A drone's outer wing plugs onto its centre section over a bar, which also carries the tail boom. Each aircraft has two, so 120 a year; left and right should be the same piece.

Datum: the point above the boom's axis, on the spar's centre line.
- Inboard, the centre spar ends at 26 mm. Its socket, 54 x 24 mm (width x height), reaches in to 136 mm. The bar is glued there.
- Outboard, the line bends aft by 3.4 degrees. The wing's socket, also 54 x 24, starts at 34.4 mm and is 127 deep. It must slide off.
- M6 bolt from below: 112 mm inboard, on the line.
- Two M6 bolts from above: 113 mm into the wing's socket, 12 mm either side of the line.
- Two M5 bolts from the boom below: 8 mm ahead and 18 behind.
- Worst load: 1.3 kN aft, 1.88 m outboard.

Between the two sockets the bar carries the capture load alone. 1,300 N at 1.88 m is 2.4 kN m, in the plane of the wing. I mill it from 7075 bar, 53.8 x 23.8 mm, which leaves 0.1 mm of play a side in the sockets.

Pockets from both faces leave a 3 mm web between front and rear rims. The rims are 12 mm wide beside the bend, and thin to 5 toward the ends, as each socket takes over the bending. At the centre spar's end the stress is 2,477 N m / 9,270 mm³ = 270 MPa, against a yield of 503. The block over the boom stays solid for its M5 threads.

All five threads go right through and the two faces are alike. Turned over, the bar fits the other wing. Small chamfers at both ends help it into the sockets.

The model, in build123d:

```python
"""Joiner. The origin is the kink, over the boom. Turned over, it serves the other side."""

import math
from build123d import *

CUT = Mode.SUBTRACT
SIDES = (1, -1)
BOND = 0.15  # glue line
ROOT_X, ROOT_TE, WING_Z = 535, 1424, 116
SWEEP, INCIDENCE = 3.4, 2.7
BAY = 610
SPAR_BACK, SPAR_UP = 185, 5.7  # the spar's axis at the tip, from the trailing edge and the chord plane
SPARS = {"Inner spar": (58, 28, 2.1, 0, BAY - 1), "Middle spar": (50, 23, 1.8, BAY - 110, 2 * BAY - 1), "Outer spar": (36, 19, 1.7, 2 * BAY - 100, 3 * BAY - BOND)}
SPAR_SHIFT = {name: SPARS["Outer spar"][0] / 2 + sum(size[2] + BOND for size in list(SPARS.values())[k:-1]) - SPARS[name][0] / 2 for k, name in enumerate(SPARS)}  # of its axis, aft
BOOM_X = 512


def sin(a):
    return math.sin(math.radians(a))


def cos(a):
    return math.cos(math.radians(a))


def tan(a):
    return math.tan(math.radians(a))


def spot(place, *point):
    return (place * Pos(*point)).position if point else place.position


WING_IN_POD = Pos(ROOT_X, ROOT_TE, WING_Z) * Rot(0, 0, SWEEP) * Rot(-INCIDENCE, 0, 0)
SPAR_IN_WING = Pos(0, -SPAR_BACK, SPAR_UP) * Rot(INCIDENCE, 0, 0)  # the spars stand upright
SPAR_ROOT = spot(WING_IN_POD * SPAR_IN_WING, 0, SPAR_SHIFT["Inner spar"], 0)
JOINER_W = 53.8
JOINER_H = 23.8


def holes(d, places, depth, above=0, mode=CUT):
    """Holes that go down from each place."""
    add([Solid.make_cylinder(d / 2, depth + above, Plane(p * Pos(0, 0, -depth))) for p in places], mode=mode)


JOINER_IN = 378
JOINER_OUT = 125
LAUNCH_X = 400
WING_BOLTS = [(113, s * 12) for s in SIDES]
BOOM_BOLT_Y = (-8, 18)
ROOT_REACH = (SPAR_ROOT.X - BOOM_X) / cos(SWEEP)  # from the joiner's kink to the outer panel


def swept(s, y):
    return s * cos(SWEEP) - y * sin(SWEEP), s * sin(SWEEP) + y * cos(SWEEP)


JOINER_HOLES = {5: [(0, y) for y in BOOM_BOLT_Y], 6: [(LAUNCH_X - BOOM_X, 0), *(swept(ROOT_REACH + s, y) for s, y in WING_BOLTS)]}  # by thread: boom; launch fitting and wing
JOINER_WEB = 3


def joiner_pockets():
    """They widen away from the kink, as the bending falls."""
    with BuildSketch() as pockets:
        Polygon((-9, -15), (-9, 15), (-104, 22), (-104, -22), align=None)
        Polygon(*(swept(s, y) for s, y in ((10, 15), (10, -15), (ROOT_REACH + 10, -15), (ROOT_REACH + 104, -22), (ROOT_REACH + 104, 22), (ROOT_REACH + 10, 15))), align=None)
        fillet([v for v in pockets.vertices() if not 20 < v.X < 100], 7)
    return pockets.sketch


h, w, inner, end = JOINER_H / 2, JOINER_W / 2, JOINER_IN - BOOM_X, ROOT_REACH + JOINER_OUT
with BuildPart() as joiner:
    with BuildSketch():
        Polygon((inner, 1 - w), (inner + 3, -w), (w * tan(SWEEP / 2), -w), swept(end - 3, -w), swept(end, 1 - w), swept(end, w - 1), swept(end - 3, w), (-w * tan(SWEEP / 2), w),
                (inner + 3, w), (inner, w - 1), align=None)
    extrude(amount=h, both=True)
    for s in SIDES:
        extrude(joiner_pockets().moved(Pos(0, 0, s * JOINER_WEB / 2)), amount=h, dir=(0, 0, s), mode=CUT)
    for d, points in JOINER_HOLES.items():
        holes(d, [Pos(*p, h) for p in points], JOINER_H)

result = joiner.part
```
